This is the lower shell of an uncrewed survey boat, 200 a year, for fresh water and full sun. Measure x from the bow, y from the centreline and z from the keel. The deck is bonded on at z = 205, on an outline from x = 13 to 1,586 and up to 336 either side. Two sponsons are bonded below at y = ±266. Two pumps lie at y = ±125, z = 68; each sends a 76 mm barrel and four 12 mm bosses, on an 89 mm circle, through the stern, and has a 197 × 71 mm grate at x = 1,409.5. An instrument well enters by a 168 mm spigot at x = 955. Four countersunk M3 screws hold each pump's base from below, 102 mm ahead and aft of its grate's middle and 43.5 mm either side of the pump's axis. Two M12 cooling outlets pass the stern at y = ±160, z = 170, and an M16 drain plug sits on the centreline at x = 1,302, z = 17. The aft bulkhead stands on the shell on two feet; a peg under each, 6 mm wide, locates it in a hole over the sponson at x = 1,093.5, y = ±266. Loaded, the boat weighs up to 60 kg and may draw 150 mm. Light, it must float level at 100 mm, so that the 64 mm impellers stay covered.

The shell has to float the boat level with its pumps covered, and give deck and sponsons flat seats. ASA bears sun and takes adhesive. A 4.3 mm sheet is thermoformed to a nominal 3 mm, then routed and drilled.

At z = 205 the shell spreads into wide wings, which carry the deck's joint and cover the sponsons. For release, the stern leans 10 mm in 192 and the aft sides 11 mm in 192, about 3°.

Full aft sections would lift the pumps. A tunnel between them, 140 mm wide and 115 mm high from x = 1,290, takes away about 3 l of buoyancy at 100 mm draft.

The barrel holes are 78 mm and the boss holes 14 mm, so both float 1 mm all round. The grate openings leave 0.5 mm, and the well's hole is 169 mm.

CAD program (CadQuery, mm):

```python
"""Hull."""

import math
import cadquery as cq

WALL = 3
SHEER_Z = 205  # hull and deck meet here, inside the fender
ROOT, BLEND = 5, 6  # how far the rounds reach at a shell's flange and at its flat
SHEER = [(10, 0), (18, 46), (58, 110), (138, 180), (282, 254), (460, 308), (720, 338), (1000, 336),
         (1300, 335), (1480, 333), (1545, 332), (1586, 331), (1586, 290), (1586, 200), (1586, 100), (1586, 0)]
TRANSOM_X, TRANSOM_FOOT_X, CHINE_Z = 1562, 1552, 10  # the transom at the flange and at the chine
HULL = [(62, 0, 112, 0, 16, 260, 0, .45), (68, 22, 118, 12, 16, 264, 8, .45), (98, 72, 148, 50, 22, 288, 26, .45),  # level at a draft of 100, 130 with its payload
        (165, 118, 205, 92, 26, 345, 52, .45), (294, 150, 318, 122, 28, 450, 78, .42), (465, 162, 475, 134, 32, 590, 92, .35),
        (720, 172, 720, 144, 36, 770, 106, .3), (1000, 190, 1000, 164, 32, 1000, 126, .3), (1300, 208, 1270, 197, CHINE_Z, 1240, 182, .3),
        (1480, 208, 1474, 197, CHINE_Z, 1470, 182, .3), (1538, 208, 1529, 197, CHINE_Z, 1522, 182, .3),
        *[(TRANSOM_X, foot, TRANSOM_FOOT_X, chine, CHINE_Z, 1540, flat, .3) for foot, chine, flat in ((208, 197, 182), (190, 182, 168), (120, 115, 108), (60, 58, 54), (0, 0, 0))]]
TUNNEL_X, TUNNEL_W, TUNNEL_H, TUNNEL_RAMP, TUNNEL_DRAFT, TUNNEL_R, TUNNEL_EDGE_R = 1290, 140, 115, 55, 4, 25, 8  # it sinks the stern, so that the jets stand in water
SPONSON_Y = 266
WELL_X = 955  # well, sounder and post stand on one axis
BULKHEAD_T = 3
AFT_BULKHEAD_X = 1092
PEG_HOLE_D = 8
WELL_PILOT_D, WELL_PILOT_PLAY = 168, .5  # the foot's spigot in the bottom's routed hole
OUTLET_Y, OUTLET_Z, DRAIN_Z = 160, 170, 17
JET_X, JET_Y, SHAFT_Z = 1305, 125, 68
RAKE = math.degrees(math.atan((TRANSOM_X - TRANSOM_FOOT_X) / (SHEER_Z - WALL - CHINE_Z)))


def transom_x(z):
    return TRANSOM_FOOT_X + (z - CHINE_Z) * math.tan(math.radians(RAKE))


TRANSOM_HOLE_D = 78
PUMP_PCD = 89
BOSS_HOLE_D = 14
GRATE_AT = 104.5
GRATE = (197, 71, 8)
DUCT_SCREWS = [(GRATE_AT + x, y) for x in (-102, 102) for y in (-43.5, 43.5)]
CLEAR = {3: 3.4, 4: 4.5, 5: 5.5, 6: 6.6, 8: 9, 12: 12.2, 16: 16.5, 22: 22.5}  # clearance holes
SUNK = 2.24  # a countersunk head, in diameters


def flip(p):
    return cq.Vector(p.x, -p.y, p.z)


def faired(rows, steps=3):
    """Points along one side of a closed, symmetric cubic B-spline that has these control rows."""
    across = lambda r: (r[0], -r[1], *r[2:])
    net, out = [across(rows[1]), *rows, across(rows[-2]), across(rows[-3])], []
    for k in range((len(rows) - 1) * steps + 1):
        i, t = k // steps, k % steps / steps
        weights = ((1 - t) ** 3, 3 * t**3 - 6 * t * t + 4, -3 * t**3 + 3 * t * t + 3 * t + 1, t**3)
        out.append(tuple(sum(w * v for w, v in zip(weights, column)) / 6 for column in zip(*net[i:i + 4])))
    return out


def headings(line):
    loop = [flip(line[2]), flip(line[1]), *line, flip(line[-2]), flip(line[-3])]
    return [((d - b) * 8 - (e - a)) * (1 / 12) for a, b, d, e in zip(loop, loop[1:], loop[3:], loop[4:])]


def ring(line):
    """The starboard and the port edge through a line of points."""
    ways = headings(line)
    return [cq.Edge.makeSpline([side(p) for p in line], tangents=[side(ways[0]), side(ways[-1])],
                               parameters=[float(k) for k in range(len(line))], scale=False) for side in (cq.Vector, flip)]


def ring_wire(line):
    return cq.Wire.assembleEdges(ring(line))


def strips(rim, foot, knuckle, flat, shares):
    """A shell's surface from rim to flat, as straight strips and the rounds between them. A strip is rows of (points, slopes)."""
    toward = lambda a, b, d: a + (b - a).normalized() * d
    mix = lambda a, b, t: a + (b - a) * t
    stations = []
    for e, f, k, t, share in zip(rim, foot, knuckle, flat, shares):
        end = t + cq.Vector(t.x - k.x, t.y - k.y, 0).normalized() * BLEND
        side = min((f - k).Length, 2 * (t - k).Length)
        stations.append([(e, e, e), (f, toward(f, e, ROOT), toward(f, k, ROOT)),
                         (k, toward(k, f, share * side), mix(k, t, share)), (t, toward(t, k, BLEND), end)])
    out = []
    for before, corner in zip(zip(*stations), list(zip(*stations))[1:]):
        out.append([([mix(p[2], q[1], t) for p, q in zip(before, corner)], [q[0] - p[0] for p, q in zip(before, corner)]) for t in (0, .5, 1)])
        out.append([([mix(mix(a, c, t), mix(c, b, t), t) for c, a, b in corner], [mix(c - a, b - c, t) for c, a, b in corner]) for t in (0, .25, .5, .75, 1)])
    return out


def sunk(surface, depth):
    """The surface's points, moved down by depth along its normals."""
    return [[[p - v.cross(u).normalized() * depth for p, u, v in zip(line, headings(line), slopes)] for line, slopes in strip] for strip in surface]


def lofted(bands):
    faces = []
    for band in bands:
        heights = [p.z for line in band for p in line]
        if max(heights) - min(heights) < 1e-6:
            inner, outer = sorted((ring_wire(band[0]), ring_wire(band[-1])), key=lambda w: w.Length())
            faces.append(cq.Face.makeFromWires(outer, [inner]))
        else:
            for side in zip(*[ring(line) for line in band]):
                loft = cq.Solid.makeLoft([cq.Wire.assembleEdges([edge]) for edge in side])
                faces += [face for face in loft.Faces() if len(face.Edges()) > 1]  # without end caps
    return faces


def skin(surface, wall):
    """A shell of even wall under the surface (over it, if the wall is negative)."""
    outer, inner = sunk(surface, 0), sunk(surface, wall)
    flats = [cq.Face.makeFromWires(ring_wire(side[-1][-1])) for side in (outer, inner)]
    return cq.Solid.makeSolid(cq.Shell.makeShell(lofted([*outer, *inner, [outer[0][0], inner[0][0]]]) + flats)).fix()


def plug(surface, depth, plate, margin=40):
    """All that a flanged shell encloses at that depth, standing on a plate of that thickness."""
    bands = sunk(surface, depth)
    rim = bands[0][0]
    x0, x1, y, z = rim[0].x - margin, rim[-1].x + margin, max(p.y for p in rim) + margin, rim[0].z
    base = cq.Solid.makeBox(x1 - x0, 2 * y, plate, cq.Vector(x0, -y, z))
    face, *rest = sorted(base.Faces(), key=lambda f: abs(f.Center().z - z))
    return cq.Solid.makeSolid(cq.Shell.makeShell([
        *lofted(bands[1:]),
        cq.Face.makeFromWires(ring_wire(bands[-1][-1])),
        cq.Face.makeFromWires(face.outerWire(), [ring_wire(bands[1][0])]),
        *rest,
    ])).fix()


def hull_lines():
    """The strips of the flanged hull."""
    rim = [cq.Vector(x, y, SHEER_Z - WALL) for x, y in faired(SHEER)]
    foot = [cq.Vector(x, y, SHEER_Z - WALL) for x, y in faired([r[0:2] for r in HULL])]
    knuckle = faired([(*r[2:5], r[7]) for r in HULL])
    flat = [cq.Vector(x, y, 0) for x, y in faired([r[5:7] for r in HULL])]
    return strips(rim, foot, [cq.Vector(*k[:3]) for k in knuckle], flat, [k[3] for k in knuckle])


def hull_body(depth=0):
    return plug(hull_lines(), -depth, 300)


def tunnel_body(depth=0):
    """The tunnel between the jets, grown by depth, with a flange under the bottom and behind the transom into which it is rounded."""
    ramp, draft, end, stern = math.radians(TUNNEL_RAMP), math.radians(TUNNEL_DRAFT), TRANSOM_X + 20, lambda z: transom_x(z) + .5 - depth
    top, low = TUNNEL_H + depth, -10
    profile = [(TUNNEL_X + z / math.tan(ramp) - depth / math.sin(ramp), z) for z in (top, low)] + [(end, low), (end, top)]
    section = [(side * (TUNNEL_W / 2 - z * math.tan(draft) + depth / math.cos(draft)), z) for side, z in ((-1, top), (-1, low), (1, low), (1, top))]
    tunnel = (
        cq.Workplane("XZ", origin=(0, TUNNEL_W, 0)).polyline(profile).close().extrude(2 * TUNNEL_W)
        .intersect(cq.Workplane("YZ").polyline(section).close().extrude(end))
    )
    tunnel = tunnel.edges().filter(lambda e: e.Center().z > 0 and e.Center().x < end - 1).fillet(TUNNEL_R + depth)

    half = TUNNEL_W / 2 + 15
    corner = (stern(depth - .5), 0, depth - .5)
    flange = (
        cq.Workplane("XZ", origin=(0, half, 0))
        .polyline([(TUNNEL_X - 20, depth - .5), (TUNNEL_X - 20, low), (end, low), (end, top + 20), *[(stern(z), z) for z in (top + 20, depth - .5)]])
        .close().extrude(2 * half)
        .edges(cq.selectors.NearestToPointSelector(corner)).fillet(14 - depth)
    )

    # the mouth, where tunnel and flange meet
    drawn = cq.Compound.makeCompound([*tunnel.edges().vals(), *flange.edges().vals()])

    def at_mouth(e):
        middle = cq.Vertex.makeVertex(*e.positionAt(.5).toTuple())
        return low + 1 < e.Center().z and e.Center().x < end - 1 and middle.distance(drawn) > 1e-3

    return tunnel.union(flange).edges().filter(at_mouth).fillet(TUNNEL_EDGE_R - depth)


SIDES = (-1, 1)  # port, starboard
PEG_HOLES = [(AFT_BULKHEAD_X + BULKHEAD_T / 2, side * SPONSON_Y) for side in SIDES]


def on_transom(y, z):
    return cq.Location(cq.Vector(transom_x(z), y, z), cq.Vector(0, 1, 0), 90 + RAKE)


DRAIN = cq.Location(cq.Vector(TUNNEL_X + DRAIN_Z / math.tan(math.radians(TUNNEL_RAMP)), 0, DRAIN_Z), cq.Vector(0, 1, 0), 180 - TUNNEL_RAMP)

hull = (
    cq.Workplane(obj=skin(hull_lines(), -WALL))
    .union(tunnel_body(WALL).intersect(cq.Workplane(obj=hull_body(WALL / 2))))
    .cut(tunnel_body())
)

# openings in the bottom
hull = hull.cut(cq.Workplane(origin=(WELL_X, 0, -2 * WALL)).circle(WELL_PILOT_D / 2 + WELL_PILOT_PLAY).extrude(4 * WALL))
hull = hull.cut(
    cq.Workplane()
    .pushPoints([(JET_X + GRATE_AT, side * JET_Y) for side in SIDES])
    .box(GRATE[0] + 1, GRATE[1] + 1, 4 * WALL)
    .edges("|Z").fillet(GRATE[2] + .5)
)
hull = (
    hull.copyWorkplane(cq.Workplane(cq.Plane(origin=(0, 0, 0), xDir=(1, 0, 0), normal=(0, 0, -1))))
    .pushPoints([(JET_X + x, side * JET_Y + y) for side in SIDES for x, y in DUCT_SCREWS])
    .cskHole(CLEAR[3], SUNK * 3, 90, depth=2 * WALL)
)

# holes in the transom and in the tunnel's ramp
for place, d in [(on_transom(side * OUTLET_Y, OUTLET_Z), CLEAR[12]) for side in SIDES] + [(DRAIN, CLEAR[16])]:
    hull = hull.cut(cq.Workplane(obj=cq.Solid.makeCylinder(d / 2, 14, cq.Vector(0, 0, -12)).moved(place)))
for side in SIDES:
    face = cq.Workplane("YZ", origin=(transom_x(SHAFT_Z) + 3 - 12, side * JET_Y, SHAFT_Z))
    hull = hull.cut(face.polarArray(PUMP_PCD / 2, 45, 360, 4).circle(BOSS_HOLE_D / 2).extrude(14))
    hull = hull.cut(face.circle(TRANSOM_HOLE_D / 2).extrude(14))

hull = hull.cut(cq.Workplane(origin=(0, 0, SHEER_Z - 3 * WALL)).pushPoints(PEG_HOLES).circle(PEG_HOLE_D / 2).extrude(4 * WALL))

result = hull
```
